On a conveyor roller's standing shaft, this part stops a thin M10 nut from being run against the ball bearing; the nut may be tightened onto it with 10 Nm. Distances run outward from the end face of the shaft's bearing journal, which is 11.7 mm across. The shaft is 10.025 mm from there to 4 mm, with a 0.2 mm root radius, then eases down to an M10 thread that is full from 6 mm. The bearing's still inner ring ends at -1 mm. A turning dust shield with a 15 mm hole lies between 0.5 and 1.5 mm, and the part should nearly close that hole without touching. In use the nut's inner face can come as near as 9 mm. The place is dry and dusty. Yearly need: 100,000.

The part is a small round bush with one accurate bore, so it is turned from free-cutting bar and zinc plated. Bore and seating face are cut in one chucking, which keeps them square.

The 10 H7 bore passes over the thread and grips the 10.025 mm seat. The bush seats on the journal's end face, so nut force goes into the shaft and the bearing ring stays clear. At 10 Nm the nut pushes with about 5 kN on some 23 mm², or 220 MPa, so that torque should not be exceeded.

A 14 mm neck leaves 0.5 mm all round in the shield's hole. The outer flange, 16 mm across and 1.5 mm thick, overlaps the hole's edge as seen from outside. At 7 mm long the bush covers the thread's run-out, so the nut always has full thread, and 2 mm remains to the nut at its nearest. A 0.2 mm chamfer clears the shaft's root radius, and the flange's edges are rounded 0.6 mm.

The part in FreeCAD (millimetres):

```python
"""Collar. Flanged bush, pressed up to the journal's end: the nut's seat on the shaft. Its neck fills the dust shield's hole.

The origin is in the middle of the bearing, with z pointing outward; the journal's end face is at z = 5.
"""

import FreeCAD as App
import Part
from FreeCAD import Vector

BEARING_W = 8
BEARING_DEPTH = 9  # of its middle under the tube's end
THREAD_D = 10  # ISO 261 M10 x 1.5 - 6g, for rail holes of 10.5
JOURNAL_OUT = 1  # past the bearing, so that the collar and a tight nut never reach it
ROOT_R = 0.2  # in the corner between neck and flange
COLLAR_D = 16
COLLAR_T = 1.5
COLLAR_R = 0.6
COLLAR_OUT = 3  # beyond the tube's end
NECK_D = 14
COLLAR_CHAMFER = 0.2
LEDGE_Z = BEARING_W / 2
COLLAR_TAIL = LEDGE_Z + JOURNAL_OUT
COLLAR_NOSE = BEARING_DEPTH + COLLAR_OUT


def corner(shape, r, z):
    """The circular edges of radius r at height z."""
    return [e for e in shape.Edges if isinstance(e.Curve, Part.Circle)
            and abs(e.Curve.Radius - r) < 1e-4 and abs(e.Curve.Center.z - z) < 1e-4]


bore, neck, rim, back = THREAD_D / 2, NECK_D / 2, COLLAR_D / 2, COLLAR_NOSE - COLLAR_T
collar = Part.makeCylinder(neck, back - COLLAR_TAIL, Vector(0, 0, COLLAR_TAIL))
collar = collar.fuse(Part.makeCylinder(rim, COLLAR_T, Vector(0, 0, back)))
collar = collar.cut(Part.makeCylinder(bore, COLLAR_NOSE, Vector(0, 0, COLLAR_TAIL - 1))).removeSplitter()
collar = collar.makeFillet(COLLAR_R, corner(collar, rim, back) + corner(collar, rim, COLLAR_NOSE))
collar = collar.makeFillet(ROOT_R, corner(collar, neck, back))
collar = collar.makeChamfer(COLLAR_CHAMFER, corner(collar, bore, COLLAR_TAIL) + corner(collar, neck, COLLAR_TAIL))

result = collar
Part.show(result)
```
